A carbon brush, 5.9 x 8.9 mm with 0.5 mm chamfers on its edges, slides radially towards a 38 mm commutator as it wears by 7 mm. I need the channel it runs in, which also carries the current.

From the motor's axis: a new brush fills 19 to 32 mm. Phenolic is moulded round the channel from 24 to 38.8 mm, and must grip it against a screwed cap that presses inwards on its outer end at 39 mm. A lead terminal is soldered round the outside between 23.5 and 24 mm. Sprung contacts press outwards on the two narrow inner faces near the outer end, about 5 N each. Stay at least 1 mm off the commutator.

Current is 1.35 A, 2.6 A at starts. The outside should be small, since insulation surrounds it. 24,000 a year.

Brass C260 conducts, solders and gives carbon a smooth track, and it is sold as drawn rectangular tube. That makes the part a saw cut and two drillings, with no mould or bend.

The inside is 6 x 9 mm, which gives the brush 0.1 mm of play: free to slide, too little to tilt much. Inner corners of 0.3 mm radius clear its chamfers. With a 0.5 mm wall the outside is only 7 x 10 mm.

It runs from 20.5 to 39 mm, 18.5 long. The inner end stands 1.5 mm off the commutator, so a fully worn brush, 6 mm long, still has 4.5 mm in the channel. Two 3 mm holes go right through the wide sides at 28 and 34 mm. The phenolic fills them and keys the guide against the cap's push. Tumbling takes off the burrs that would catch the brush.

The part in FreeCAD (millimetres):

```python
"""Brush guide. Its inner end is at z = 0, 20.5 mm from the motor's axis, and z points away from that axis."""

import FreeCAD as App
import Part
from FreeCAD import Vector

BRUSH_T = 6
BRUSH_W = 9
GUIDE_WALL, GUIDE_R, GUIDE_L = 0.5, 20.5, 18.5
GUIDE_T, GUIDE_W = BRUSH_T + 2 * GUIDE_WALL, BRUSH_W + 2 * GUIDE_WALL
GUIDE_CORNER = 0.8
KEY_D, KEY_RADII = 3, (28, 34)  # cross holes that key the guide in its holder against the cap's push


def rounded_box(t, w, corner):
    box = Part.makeBox(t, w, GUIDE_L, Vector(-t / 2, -w / 2, 0))
    return box.makeFillet(corner, [e for e in box.Edges if e.BoundBox.ZLength > GUIDE_L / 2])


guide = rounded_box(GUIDE_T, GUIDE_W, GUIDE_CORNER)
guide = guide.cut(rounded_box(BRUSH_T, BRUSH_W, GUIDE_CORNER - GUIDE_WALL))
for r in KEY_RADII:
    guide = guide.cut(Part.makeCylinder(KEY_D / 2, 2 * GUIDE_T, Vector(-GUIDE_T, 0, r - GUIDE_R), Vector(1, 0, 0)))

result = guide
Part.show(result)
```
